- Closes a robot's steered wheel carrier on the wheel's side and holds the axle's main bearing.
- Datum: where the axle crosses the vertical steering axis; y along the axle toward the wheel, z up.
- Carrier body: flat face at y 15, a round bore of 86 behind it that is open upward over x ±24, outline of radius 55 below and 110 wide above. M5 threads at (x, z) = (±42, 38), (±42.4, -24.5) and (0, -49).
- A top plate lies at z 69 and is screwed down with M5 at x ±45, y 22.
- Bearing 25 x 47 x 12 from y 11, a 0.5 shim behind it, then a seal 25 x 37 x 5.
- A pinion turns on the steering axis, radius 22.2 at z 39.
- The wheel's hub begins at y 30.
- Up to 5 kN upward at the bearing. Grease inside, floor dirt outside. 160 a year.

The hub leaves little depth, so the outer face stops at y 29, 1 short of the wheel. Bearing, shim and seal then fit one behind another between 11 and 29.

I mill it from 6061-T6 and have it anodised. A spigot 4 deep centres it in the body's 86 bore and carries the wheel's load. Beside the bore's opening 38 x 3 bears, and 5 kN on that is 44 MPa, so the five M5 screws only clamp. Their heads sink into counterbores, clear of the wheel.

The bearing slides into its seat, since its inner ring is the pressed one, and the shim behind it takes out the axle's end float. The pinion reaches past the plate's inner face, so I cut a scoop 42 wide from z 26 upward. It clears the teeth by 1.8 and leaves a wall of 5 toward the wheel. Two threads in the top edge, 13.5 deep, take the top plate's screws.

CAD program (CadQuery, mm):

```python
"""Carrier side."""

import math
import cadquery as cq

PITCH = {5: 0.8}
CLEARANCE = {5: 5.5}
LEAD_IN = 0.5  # chamfer on spigots, seats and shaft ends
PLAY = 0.04  # comes off each locating spigot
H7 = 0.01  # goes onto each seat that a bearing slides in; only the ring round which the load travels is pressed


def pair(x, *rest):
    return [(-x, *rest), (x, *rest)]


def polar(radius, angles):
    return [(radius * math.cos(math.radians(a)), radius * math.sin(math.radians(a))) for a in angles]


WHEEL_D = 180
AXLE_Z = WHEEL_D / 2
CARRIER_Z = 173
B6005_OUTER, B6005_WIDTH = 47, 12
AXLE_SEAL_OUTER = 37
SHIM_T = 0.5
M5_SEAT = (9, 5.2)  # counterbore for ISO 4762 M5
CARRIER_R = 55
CARRIER_SEAM = 15
CARRIER_FRONT = 29
LID_T = 14
CARRIER_H = CARRIER_Z - LID_T - AXLE_Z
GEAR_ROOM_D = 86
SIDE_SPIGOT, SCOOP_W, SCOOP_Z, SCOOP_END, SCOOP_R = 4, 42, 26, 24, 7  # room for the pinion
AXLE_BEARING_Y, AXLE_SEAT = CARRIER_SEAM - SIDE_SPIGOT, B6005_WIDTH + SHIM_T
LID_SIDE_SCREWS = pair(45, 22)
SIDE_SCREWS = polar(49, (210, 270, 330)) + pair(42, 38)
M5_CORE = round(5 - (PITCH[5] - 0.01), 1)  # the drill that goes before the tap
M5_THREAD = 13.5


def across(y):
    """The carrier's plane at y, seen from behind: x to the right, z up."""
    return cq.Workplane("XZ", origin=(0, y, 0))


spigot = (
    across(CARRIER_SEAM)
    .circle((GEAR_ROOM_D - PLAY) / 2)
    .extrude(SIDE_SPIGOT)
    .faces("<Y")
    .edges()
    .chamfer(LEAD_IN)
)

plate = (
    across(CARRIER_FRONT)
    .moveTo(CARRIER_R, 0)
    .lineTo(CARRIER_R, CARRIER_H)
    .lineTo(-CARRIER_R, CARRIER_H)
    .lineTo(-CARRIER_R, 0)
    .threePointArc((0, -CARRIER_R), (CARRIER_R, 0))
    .close()
    .extrude(CARRIER_FRONT - CARRIER_SEAM)
)

scoop = (
    across(SCOOP_END)
    .center(0, SCOOP_Z + CARRIER_H / 2)
    .rect(SCOOP_W, CARRIER_H)
    .extrude(SCOOP_END - AXLE_BEARING_Y)
    .edges("|Y")
    .fillet(SCOOP_R)
)

# bearing seat and seal bore, each with its lead-in
seat_r, seal_r = (B6005_OUTER + H7) / 2, AXLE_SEAL_OUTER / 2
bore = (
    cq.Workplane("XY")
    .polyline([
        (0, AXLE_BEARING_Y),
        (seat_r + LEAD_IN, AXLE_BEARING_Y),
        (seat_r, AXLE_BEARING_Y + LEAD_IN),
        (seat_r, AXLE_BEARING_Y + AXLE_SEAT),
        (seal_r, AXLE_BEARING_Y + AXLE_SEAT),
        (seal_r, CARRIER_FRONT - LEAD_IN),
        (seal_r + LEAD_IN, CARRIER_FRONT),
        (0, CARRIER_FRONT),
    ])
    .close()
    .revolve(360, (0, 0, 0), (0, 1, 0))
)

side = plate.union(spigot).cut(scoop).cut(bore)

# top plate screws
side = (
    side.copyWorkplane(cq.Workplane("XY", origin=(0, 0, CARRIER_H)))
    .pushPoints(LID_SIDE_SCREWS)
    .cboreHole(M5_CORE, 5, M5_THREAD, M5_THREAD + 2 * PITCH[5])
)

# screws
side = (
    side.copyWorkplane(cq.Workplane("ZX", origin=(0, CARRIER_FRONT, 0)))
    .pushPoints([(z, x) for x, z in SIDE_SCREWS])
    .cboreHole(CLEARANCE[5], *M5_SEAT, CARRIER_FRONT - CARRIER_SEAM)
)

result = side
```
